We need the upright tube that carries leaves and water from a pool cleaner's deck to its bag, 100,000 a year.

Datum: the tube's axis on the deck, in mm. The throat below is 57 across. The deck has three bosses for 4.2 mm screws on a radius of 41.5, one straight ahead and the others at 120°. Round the outer side of each stands a rim 2 high, 14.6 across inside. The bag's collar rests on the tube's top at 154. Its skirt grows from 67 across at its lower end, 40 down, to 68.4 at the top. Two sprung buttons, 18.6 across, press outward at height 124, left and right; a thumb must be able to push them in.

A feed pipe stands 67 aft. Its flat web lies against the fore-and-aft plane through both axes, on the right. Two 3.5 mm screws come through it 48 aft, at heights 106 and 148. The body's cover leaves a 78 mm opening at height 74. It goes on over the tube, so a slot 33 mm wide runs aft from the opening for the web and the pipe.

Someone may pull sideways at the top with 50 N. Sun and chlorine act on it.

Leaves jam where a passage narrows, so the bore only widens: 57 mm at the deck, 69 mm at the top, where the collar's skirt drops in. That also lets one long core draw out upward. The skirt itself, about 2 mm thick, takes the passage back to some 63 mm: a small ledge that may catch a leaf, though still wider than the throat.

ASA stands the sun. With a 2.5 mm wall, 50 N at 154 mm puts only 7,700 N mm / 6,700 mm³, about 1.15 MPa, on the foot. The worst lug screw carries about 124 N.

The mould splits along the axis, on the plane shared with the feed pipe. The web's screw bosses and the two 19 mm latch windows then draw with the mould halves. The three lugs fall away slightly from that plane for the same reason, and pins from below form their holes.

The web is 8.5 mm deep to give the screws length, and cored out round its bosses. A shallow hollow at each window lets a thumb reach the button. Raised arrows and curves, 0.4 mm high, stand above the windows.

CAD program (build123d, mm):

```python
"""Vacuum tube. Its axis stands at x = -26, y = -10 and the deck at z = 81; x runs forward and y to the left."""

import math
from bisect import bisect
from build123d import *

WALL, DRAFT = 2.5, 1
CLEAR_D = 4.5
SMALL_BOSS_D = 7.2
SMALL_PILOT_D = 2.7
TYRE_R = 85
AXLE_Z = TYRE_R
BLOCK_H = 8
TUBE_X = -26
TUBE_Y = -10
THROAT_D = 57
DECK_Z = AXLE_Z - BLOCK_H / 2
TUBE_ROWS = [(31, DECK_Z), (34, 172), (36.3, 196), (37, 235)]  # r, z
TUBE_TOP, LUG_R, LUG_D, LUG_T, LATCH_Z, LATCH_D = TUBE_ROWS[-1][1], 41.5, 14, 4, 205, 19
RELIEF_H, ARROW, SWOOSH, SWOOSH_W = 0.4, [(-2, 227), (2, 227), (0, 232)], [(17, 223), (25, 225.5), (31, 229)], 1.6  # above each latch button: x from the axis, z
THUMB_R, THUMB_DEPTH, THUMB_Z = 30, 1.1, 214  # the hollow that lets a thumb press the button in
LUGS = [(TUBE_X + LUG_R * math.cos(math.radians(a)), TUBE_Y + LUG_R * math.sin(math.radians(a))) for a in (0, 120, 240)]
WEB_X = -74
WEB_Z = (179, 235)
TUBE_WEB_T = 8.5
WEB_SCREWS = (187, 229)


def slope(degrees):
    return math.tan(math.radians(degrees))


def polar(r, degrees):
    return r * math.cos(math.radians(degrees)), r * math.sin(math.radians(degrees))


def outline(points, plane=Plane.XY, radius=0):
    """A closed sketch of straight lines."""
    with BuildSketch(plane) as sketch:
        Polygon(*points, align=None)
        if radius:
            fillet(sketch.vertices(), radius)
    return sketch.sketch


def turn(points, at=Plane.XY, mode=Mode.ADD):
    """Revolves (r, z) points about the normal of a plane."""
    revolve(outline(points, Plane(at.origin, x_dir=at.x_dir, z_dir=-at.y_dir)), Axis(at.origin, at.z_dir), mode=mode)


def peg(root, tip, d, draft=DRAFT, mode=Mode.ADD):
    """A round boss or core pin, d across at its root."""
    way = Vector(tip) - Vector(root)
    plane, r = Plane(root, z_dir=way), d / 2
    add(Solid.make_cone(r, r - way.length * slope(draft), way.length, plane) if draft else Solid.make_cylinder(r, way.length, plane), mode=mode)


def hole(mouth, end, d, draft=0):
    peg(mouth, end, d, draft, Mode.SUBTRACT)


def pad(x, y, length, width, z0, z1, radius=0, angle=0, draft=DRAFT, mode=Mode.ADD, on=Plane.XY):
    """A rectangular pad, rib or pocket that narrows from z0 toward z1."""
    sections = []
    for z, less in ((z0, 0), (z1, abs(z1 - z0) * slope(draft))):
        with BuildSketch(on.offset(z)) as section, Locations((x, y)):
            if radius:
                RectangleRounded(length - 2 * less, width - 2 * less, radius - less, rotation=angle)
            else:
                Rectangle(length - 2 * less, width - 2 * less, rotation=angle)
        sections.append(section.sketch)
    loft(sections, ruled=True, mode=mode)


def teardrop(a, ra, b, rb, z=0):
    """Two circles and their common tangents."""
    way = math.degrees(math.atan2(b[1] - a[1], b[0] - a[0]))
    spread = math.degrees(math.acos((ra - rb) / math.dist(a, b)))
    on_a, on_b = ([Vector(c) + Vector(polar(r, way + k)) for k in turns] for c, r, turns in ((a, ra, (spread, 180, -spread)), (b, rb, (-spread, 0, spread))))
    with BuildSketch(Plane.XY.offset(z)) as sketch:
        with BuildLine():
            ThreePointArc(*on_a)
            Line(on_a[2], on_b[0])
            ThreePointArc(*on_b)
            Line(on_b[2], on_a[0])
        make_face()
    return sketch.sketch


def curve(rows, x):
    """The value at x on a smooth curve through (x, value) rows."""
    k = min(max(bisect([r[0] for r in rows], x) - 1, 0), len(rows) - 2)
    rate = [(rows[j][1] - rows[i][1]) / (rows[j][0] - rows[i][0]) for i, j in ((max(k - 1, 0), k + 1), (k, min(k + 2, len(rows) - 1)))]
    (x0, a), (x1, b) = rows[k:k + 2]
    h = x1 - x0
    t = min(max((x - x0) / h, 0), 1)
    return (1 + 2 * t) * (1 - t) ** 2 * a + t * (1 - t) ** 2 * h * rate[0] + t * t * (3 - 2 * t) * b + t * t * (t - 1) * h * rate[1]


def foot_lug(x, y, r, root, root_r):
    """A screw lug on the deck; its top falls away from the parting plane through the two pipes."""
    fall = slope(0.55)
    ridge = DECK_Z + LUG_T + max(abs(y - TUBE_Y) - 2, 0) * fall
    with BuildPart(mode=Mode.PRIVATE) as lug:
        extrude(teardrop((x, y), r, root, root_r, DECK_Z), 2 * LUG_T)
        extrude(outline([(TUBE_Y - 60, DECK_Z), (TUBE_Y + 60, DECK_Z), (TUBE_Y + 60, ridge - 60 * fall), (TUBE_Y, ridge), (TUBE_Y - 60, ridge - 60 * fall)], Plane.YZ), 150, both=True, mode=Mode.INTERSECT)
        hole((x, y, DECK_Z), (x, y, DECK_Z + 2 * LUG_T), CLEAR_D)
    add(lug.part)


TUBE_AXIS = Plane((TUBE_X, TUBE_Y, 0), x_dir=polar(1, 60), z_dir=(0, 0, 1))

web_z, web_h, face = sum(WEB_Z) / 2, WEB_Z[1] - WEB_Z[0], -TUBE_Y
with BuildPart() as relief:
    with BuildSketch(Plane.XZ.offset(face).shift_origin((TUBE_X, TUBE_Y, 0))):
        Polygon(*ARROW, align=None)
        for side in (-1, 1):
            SlotArc(Edge.make_three_point_arc(*((side * x, z) for x, z in SWOOSH)), SWOOSH_W)
    extrude(amount=50, both=True)
    turn([(0, DECK_Z), *((r + RELIEF_H, z) for r, z in TUBE_ROWS), (0, TUBE_TOP)], TUBE_AXIS, Mode.INTERSECT)
with BuildPart() as part:
    turn([(0, DECK_Z), *TUBE_ROWS, (0, TUBE_TOP)], TUBE_AXIS)
    add(relief.part)
    with Locations(*((TUBE_X, TUBE_Y + side * (curve([(z, r) for r, z in TUBE_ROWS], THUMB_Z) + THUMB_R - THUMB_DEPTH), THUMB_Z) for side in (-1, 1))):
        Sphere(THUMB_R, mode=Mode.SUBTRACT)
    for x, y in LUGS:
        foot_lug(x, y, LUG_D / 2, (TUBE_X, TUBE_Y), THROAT_D / 2 - 0.1)
    pad(WEB_X + 4.5, web_z, 25, web_h, face, face - TUBE_WEB_T, 5, on=Plane.XZ)
    # The web is cored out round two screw bosses
    pad(WEB_X + 2.5, web_z, 16, web_h - 2 * WALL, face, face - TUBE_WEB_T + WALL, 2.5, mode=Mode.SUBTRACT, on=Plane.XZ)
    for z in WEB_SCREWS:
        peg((WEB_X, TUBE_Y + TUBE_WEB_T - WALL, z), (WEB_X, TUBE_Y, z), SMALL_BOSS_D)
        hole((WEB_X, TUBE_Y, z), (WEB_X, TUBE_Y + TUBE_WEB_T - 1, z), SMALL_PILOT_D + 0.1, 0.6)
    turn([(0, DECK_Z), *((r - WALL, z) for r, z in TUBE_ROWS), (0, TUBE_TOP)], TUBE_AXIS, Mode.SUBTRACT)
    for side in (-1, 1):
        hole((TUBE_X, TUBE_Y + side * 30, LATCH_Z), (TUBE_X, TUBE_Y + side * 40, LATCH_Z), LATCH_D, -DRAFT)

result = part.part
```
